Purge gas enters a vacuum tee through this fitting, a 1/4 inch male metal face seal.

On the gas side, measured from the tip: a 4.6 mm bore; a round bead on 7.85 mm diameter, 0.4 mm proud, that presses on a metal gasket; a nose 12.2 mm across up to 4.8 mm; then 9/16-18 thread. The female nut needs the first 15.7 mm. Fitters hold the fitting with a 5/8 inch spanner while they tighten.

On the tee side, measured from the main axis: a 60 mm bore, a 13.5 mm hole through the wall and a 17.5 mm spot face at 32 mm. Keep the tip within 65 mm, where the tee's flanges shield it. Nothing may stand into the bore.

The joint must be vacuum-tight for good. Someone may lean on the tip with 200 N. 200 a year, please.

The tip goes at 64 mm, just inside the shielded zone. The body is one piece of 316L, turned from bar, with its hexagon and saddle milled. The hexagon is 15.88 mm across flats and starts right behind the nut's 15.7 mm, so the spanner keeps tightening torque off the weld.

A neck 15.5 mm across and 9.3 mm long keeps weld heat away from the thread and bead. Its end is the shoulder on the spot face. A 13.3 mm spigot passes through the wall and is cut to follow the bore, where it is welded. The bore opens to 10 mm there, so the spigot's wall is 1.65 mm and melts evenly with the tube. With 4.6 mm throughout it would be 4.35 mm.

A hand on the tip gives 200 × 34 / 157 mm³ = 43 MPa in the spigot. The bead is cut last and polished to Ra 0.25 µm.

CAD program (CadQuery, mm):

```python
"""Face seal body. Tip of the bead on z = 0; the main tube's axis runs along y."""

import math

import cadquery as cq

PLAY = 0.2  # of a weld socket over a turned spigot
BORE = 60
GAS_PORT_D = 13.5  # hole for the face seal body's spigot
SEAT_H = 32  # from the main axis to the spot faces
SEAL_REACH = 64  # from the main axis to the tip
SEAL_BORE = 4.6
BEAD_D = 7.85
BEAD_H = 0.4
BEAD_W = 1.6
NOSE_D = 12.2
NOSE_L = 4.8
THREAD_D = 14.29
THREAD_LEAD_IN = (THREAD_D - NOSE_D) / 2
RELIEF_W = 2.8
HEX_Z = 15.7
HEX_AF = 15.88
HEX_L = 7
HEX_CORNER_D = 18
HEX_CHAMFER = 1
NECK_D = 15.5  # its end is the shoulder on the spot face
NECK_BORE = 10  # the opening in the main bore
NECK_BORE_DEPTH = 8
SPIGOT_D = GAS_PORT_D - PLAY
SPIGOT_L = 3  # before the saddle is cut
SHOULDER_Z = SEAL_REACH - SEAT_H
SEAL_L = SHOULDER_Z + SPIGOT_L
DRILL_POINT = 140

# collar, then its six flats
collar = (
    cq.Workplane("XY", origin=(0, 0, HEX_Z))
    .circle(HEX_CORNER_D / 2)
    .extrude(HEX_L)
    .edges("%CIRCLE")
    .chamfer(HEX_CHAMFER)
)
flats = (
    cq.Workplane("XY", origin=(0, 0, HEX_Z))
    .polygon(6, HEX_AF / math.cos(math.radians(30)))
    .extrude(HEX_L)
)
collar = collar.intersect(flats)

turned = (
    cq.Workplane("XZ")
    .moveTo(0, BEAD_H)
    .lineTo((BEAD_D - BEAD_W) / 2, BEAD_H)
    .threePointArc((BEAD_D / 2, 0), ((BEAD_D + BEAD_W) / 2, BEAD_H))  # sealing bead
    .lineTo(NOSE_D / 2, BEAD_H)
    .lineTo(NOSE_D / 2, NOSE_L)
    .lineTo(THREAD_D / 2, NOSE_L + THREAD_LEAD_IN)
    .lineTo(THREAD_D / 2, HEX_Z - RELIEF_W)
    .lineTo(NOSE_D / 2, HEX_Z - RELIEF_W)
    .lineTo(NOSE_D / 2, HEX_Z + HEX_L)
    .lineTo(NECK_D / 2, HEX_Z + HEX_L)
    .lineTo(NECK_D / 2, SHOULDER_Z)
    .lineTo(SPIGOT_D / 2, SHOULDER_Z)
    .lineTo(SPIGOT_D / 2, SEAL_L)
    .lineTo(0, SEAL_L)
    .close()
    .revolve(360, (0, 0, 0), (0, 1, 0))
)

# the neck's bore ends in the drill's cone
neck_bore_z = SEAL_L - NECK_BORE_DEPTH
cone_h = (NECK_BORE - SEAL_BORE) / 2 / math.tan(math.radians(DRILL_POINT / 2))
bore = (
    cq.Workplane("XZ")
    .polyline([
        (0, 0),
        (SEAL_BORE / 2, 0),
        (SEAL_BORE / 2, neck_bore_z - cone_h),
        (NECK_BORE / 2, neck_bore_z),
        (NECK_BORE / 2, SEAL_L),
        (0, SEAL_L),
    ])
    .close()
    .revolve(360, (0, 0, 0), (0, 1, 0))
)

# saddle, flush with the main bore
saddle = (
    cq.Workplane("XZ")
    .center(0, SEAL_REACH)
    .circle(BORE / 2)
    .extrude(NECK_D, both=True)
)

result = turned.union(collar).cut(bore).cut(saddle)
```
